Three equal motors drive a robot's wrist from behind its forearm; this part carries them. Datum: the wrist shafts' axis on the arm's rear face, z up, y to the robot's left. The face is 94 mm wide, z = ±133, with M6 threads at y = ±38, z = 92, 46, -48 and -92, a 5 mm dowel at (-38, 27) and a 5 mm diamond pin at (38, -70), both standing 7 mm out. Motors stand at z = 92, 0 and -92, with seats 40, 40 and 12 mm behind the face. Each has a 50 mm pilot, 3 mm high, and four M5 on 75 at 45°. The outer two slide ±2 mm to tension belts, and bring pulleys with 42 mm rims through their seats. The upper belt runs 10 to 22 mm behind the face, to a pulley with a 62 mm rim at z = 0. That pulley's 42 x 7 bearing starts 28 mm behind the face. Fitters must be able to check this belt. 3 N m peak per motor; coolant spray. 300 a year.

The seats lie at two depths, so the part is a 40 mm plate with its lower end cut down to 12 mm. It is milled from 6061-T6 in two set-ups and a third for one side hole, since everything else lies on its two faces.

From the arm's side a 28 mm deep pocket holds the upper belt. Its radius is 32 mm round the 62 mm rim and 25 mm round the motor's pulley, which leaves 2 mm when that motor has slid fully. The 12 mm floor behind carries motor and bearing.

The outer motors get 54 mm openings: 50 mm of pilot and 2 mm of slide either way, and the pulleys pass through. The middle motor has a close 50 mm pilot on the bearing's axis. Eight counterbored M6 holes and two dowel holes fix the plate to the arm. On the right, an M16 threaded window opens onto the upper belt and can be plugged against coolant.

CAD program (FreeCAD, mm):

```python
"""Motor plate. x points ahead, y left and z up from the elbow's axis; the brief's datum lies at x = -135, z = -35."""

import math
import FreeCAD as App
import Part
from FreeCAD import Vector

FOREARM_DROP = 35
AHEAD = Vector(1, 0, 0)
BACK = Vector(-1, 0, 0)
RIGHT = Vector(0, -1, 0)
PITCH = {3: 0.5, 4: 0.7, 5: 0.8, 6: 1, 8: 1.25, 10: 1.5, 12: 1.75, 16: 2, 20: 2.5, 40: 1.5}
CLEAR = {3: 3.4, 4: 4.5, 5: 5.5, 6: 6.6, 8: 9, 10: 11, 12: 13.5, 20: 22}
DRILL_POINT = 140
SLIP = 0.01
PLATE_DOWEL = (5, 16)


def polar(r, angle):
    return r * math.cos(math.radians(angle)), r * math.sin(math.radians(angle))


def around(centre, d, angles):
    """Points on a pitch circle d about the centre, square to x."""
    return [centre + Vector(0, *polar(d / 2, a)) for a in angles]


def spaced(count, first=0):
    return [first + 360 * k / count for k in range(count)]


MOTOR_PILOT_D, MOTOR_PCD = 50, 75
MOTOR_PILOT_H = 3
MOTOR_SHIFT = 2  # a wrist motor slides so far either way in its flange's slots, to tension its belt
B6806 = (30, 42, 7)
ARM_REAR = -135
MOTOR_PITCH, MOTOR_REAR_X, MOTOR_LOW_X = 92, -175, -147
WRIST_MOTORS = [(MOTOR_LOW_X, -FOREARM_DROP - MOTOR_PITCH), (MOTOR_REAR_X, -FOREARM_DROP + MOTOR_PITCH), (MOTOR_REAR_X, -FOREARM_DROP)]  # the lower, upper and middle motor, which drive axes A4, A5 and A6
PLATE_W, PLATE_Z, PLATE_R, PLATE_STEP_Z, PLATE_POCKET_R, PLATE_POCKET_X = 94, (-168, 98), 26, -73, (32, 25), -163
PLATE_PILOT_L = 12.5
PLATE_SCREWS, PLATE_PINS = [(y, z) for y in (-38, 38) for z in (57, 11, -83, -127)], [(-38, -8), (38, -105)]
# name, how, d, depth, way, spots, blind, head
A5_WINDOW = ("belt window", "tap", 16, 22, RIGHT, [Vector(-148, -PLATE_W / 2, 34)], False, None)
PLATE_HOLES = [
    ("arm screws, long", "drill", CLEAR[6], 30, BACK, [Vector(ARM_REAR - 30, y, z) for y, z in PLATE_SCREWS if z > PLATE_STEP_Z], False, (11, ARM_REAR - 30 - MOTOR_REAR_X)),
    ("arm screws, short", "drill", CLEAR[6], 5, BACK, [Vector(ARM_REAR - 5, y, z) for y, z in PLATE_SCREWS if z < PLATE_STEP_Z], False, (11, ARM_REAR - 5 - MOTOR_LOW_X)),
    ("dowels", "ream", PLATE_DOWEL[0], 7.5, AHEAD, [Vector(ARM_REAR, y, z) for y, z in PLATE_PINS], True, None),
    *((f"A{4 + k} motor screws", "tap", 5, 14 if k else 12, BACK, around(Vector(x, 0, z), MOTOR_PCD, spaced(4, 45)), k > 0, None) for k, (x, z) in enumerate(WRIST_MOTORS)),
]


def turned(profile, at, way):
    """The solid of a (radius, height) outline about the axis through at that looks along way."""
    points = [Vector(r, 0, h) for r, h in profile]
    face = Part.Face(Part.makePolygon(points + [points[0]]))
    solid = face.revolve(Vector(0, 0, 0), Vector(0, 0, 1), 360)
    solid.Placement = App.Placement(at, App.Rotation(Vector(0, 0, 1), way))
    return solid


def bore(at, way, d, depth, lead_in=0.5):
    """A seat that goes in against way, with its lead-in."""
    return turned([(0, 1), (d / 2 + lead_in, 1), (d / 2 + lead_in, 0), (d / 2, -lead_in), (d / 2, -depth), (0, -depth)], at, way)


def pilot_drill(how, d, depth, blind):
    """Diameter and full depth of the drill that goes first."""
    if how == "tap":
        return d - PITCH[d], depth + 3 * PITCH[d] * blind
    return (d - 0.2, depth + 0.6 * blind) if how == "ream" else (d, depth)


def drill(piece, table):
    """Cuts a table of holes into the piece."""
    for _, how, hole_d, hole_depth, way, spots, blind, head in table:
        d, depth = pilot_drill(how, hole_d, hole_depth, blind)
        mouth = [(0, head[1]), (head[0] / 2, head[1]), (head[0] / 2, 0)] if head else [(0, 0)]
        step = [(d / 2, -hole_depth), (d / 2, -depth)] if depth > hole_depth else []
        point = d / 2 / math.tan(math.radians(DRILL_POINT / 2)) * blind
        profile = [*mouth, (hole_d / 2, 0), (hole_d / 2, -hole_depth), *step, (0, -depth - point)]
        for spot in spots:
            piece = piece.cut(turned(profile, spot, way))
    return piece


def plate_blank():
    height = PLATE_Z[1] - PLATE_Z[0]
    thickness = ARM_REAR - MOTOR_REAR_X
    box = Part.makeBox(thickness, PLATE_W, height, Vector(MOTOR_REAR_X, -PLATE_W / 2, PLATE_Z[0]))
    return box.makeFillet(PLATE_R, [e for e in box.Edges if abs(e.Length - thickness) < 1e-6])


def plate_pocket():
    """The outline that a band takes round the two pocket circles, cut in from the front."""
    low, high = PLATE_POCKET_R
    angle = math.degrees(math.asin((low - high) / MOTOR_PITCH))
    low_centre = Vector(PLATE_POCKET_X, 0, -FOREARM_DROP)
    high_centre = low_centre + Vector(0, 0, MOTOR_PITCH)
    a, b, c = around(low_centre, 2 * low, (180 - angle, 270, angle))
    d, e, f = around(high_centre, 2 * high, (angle, 90, 180 - angle))
    wire = Part.Wire([
        Part.Arc(a, b, c).toShape(),
        Part.LineSegment(c, d).toShape(),
        Part.Arc(d, e, f).toShape(),
        Part.LineSegment(f, a).toShape(),
    ])
    return Part.Face(wire).extrude(Vector(ARM_REAR - PLATE_POCKET_X, 0, 0))


def motor_pilots():
    """Place, diameter and depth; the belt motors have room to slide."""
    *belted, direct = WRIST_MOTORS
    return [*((x, z, MOTOR_PILOT_D + 2 * MOTOR_SHIFT, PLATE_PILOT_L) for x, z in belted), (*direct, MOTOR_PILOT_D, MOTOR_PILOT_H + 1)]


plate = plate_blank()
plate = plate.cut(Part.makeBox(MOTOR_LOW_X - MOTOR_REAR_X, 120, PLATE_STEP_Z + 200, Vector(MOTOR_REAR_X, -60, -200)))
plate = plate.cut(plate_pocket())
for x, z, d, depth in motor_pilots():
    plate = plate.cut(bore(Vector(x, 0, z), BACK, d, depth))
plate = plate.cut(bore(Vector(PLATE_POCKET_X, 0, -FOREARM_DROP), AHEAD, B6806[1] + 2 * SLIP, B6806[2] + 2))
plate = drill(plate, [*PLATE_HOLES, A5_WINDOW])

result = plate.removeSplitter()
Part.show(result)
```
